A flat stay props up a camera mast on the roof of a field robot, and it needs an anchor at its lower end. The user pulls a 6 mm locking pin there to fold the mast.

The anchor sits on a flat channel, 50 mm wide, under an M8 screw in the channel's middle. Take that screw at the channel's top face as datum. The stay is 6 mm thick and its outer face stands 25.1 mm to the left. The pin's axis lies across the robot, 8 mm ahead of the datum and 57 mm up. The pin goes in from the left, and anchor and stay together may be no more than 15 mm thick.

If someone leans on the camera with 50 N, the stay pushes back and down on the pin with 275 N at about 45°. Outdoors, 30 a year.

One screw on a flat channel and a pin on a plane beside it make an angle: one strip of 4 mm aluminium sheet, laser-cut and bent once, with a 5 mm inside radius. Then it is powder coated.

The upright's inner face stands 25.3 mm to the left, 0.2 mm off the stay, so the stay swings past without a wide gap that would bend the pin. Powder on both parts and the bend's tolerance can use up that 0.2 mm, so the gap is set before the M8 screw is tightened: its 9 mm hole lets the anchor shift 0.5 mm either way. Anchor and stay add up to about 10 mm, within the pin's 15. The pin's hole is 6.3 mm, and the upright ends 12 mm above its centre.

I make the strip 38 mm wide, since the push acts mostly along the robot. About 200 N at 48 mm above the bend is 9.6 N·m. The downward part, 190 N at 8 mm ahead of the upright's middle, takes off 1.5 N·m, which leaves 8.1 N·m on 963 mm³, or 8 MPa. The stay's middle also lies 5.2 mm beside the upright's, so the downward part bends the sheet across its 4 mm: 1 N·m on 101 mm³, or 10 MPa. With the plain pressure that makes about 20 MPa, which is little for aluminium sheet. The foot reaches right across to the channel's far edge, which steadies it under the single M8 screw in its 9 mm hole.

CAD program (CadQuery, mm):

```python
"""Stay lug. An angle on the duct, drawn from its screw."""

import cadquery as cq

CLEAR = {3: 3.4, 4: 4.5, 5: 5.5, 6: 6.6, 8: 9, 10: 11}  # ISO 273 medium clearance holes
FRAME_Z = 1205  # underside
RAIL = 40
FRAME_TOP = FRAME_Z + RAIL
DRIVE_RAIL_Y = 520
DUCT_W = 50
DUCT_H = 20
DUCT_TOP = FRAME_TOP + DUCT_H
COLLAR = 35
PIVOT_HOLE = 6.3
STAY_T = 6
STAY_FOOT_Y = 528
STAY_FOOT_Z = 1322
WASHER_T = 1.6
STAY_X = -COLLAR / 2 - WASHER_T - STAY_T  # outer face
LUG_T, LUG_R, LUG_W = 4, 5, 38

LUG_X = STAY_X - 0.2 - LUG_T / 2
LUG_TOP = STAY_FOOT_Z - DUCT_TOP + 12

lug = (
    cq.Workplane("XZ")
    .moveTo(DUCT_W / 2, 0)
    .lineTo(LUG_X + LUG_T / 2 + LUG_R, 0)
    .tangentArcPoint((-LUG_R - LUG_T, LUG_R + LUG_T))
    .lineTo(LUG_X - LUG_T / 2, LUG_TOP)
    .lineTo(LUG_X + LUG_T / 2, LUG_TOP)
    .lineTo(LUG_X + LUG_T / 2, LUG_T + LUG_R)
    .tangentArcPoint((LUG_R, -LUG_R))
    .lineTo(DUCT_W / 2, LUG_T)
    .close()
    .extrude(LUG_W / 2, both=True)
)
screw_hole = cq.Workplane("XY").circle(CLEAR[8] / 2).extrude(LUG_T)
pivot_hole = (
    cq.Workplane("YZ")
    .center(STAY_FOOT_Y - DRIVE_RAIL_Y, STAY_FOOT_Z - DUCT_TOP)
    .circle(PIVOT_HOLE / 2)
    .extrude(-DUCT_W)
)

result = lug.cut(screw_hole).cut(pivot_hole)
```
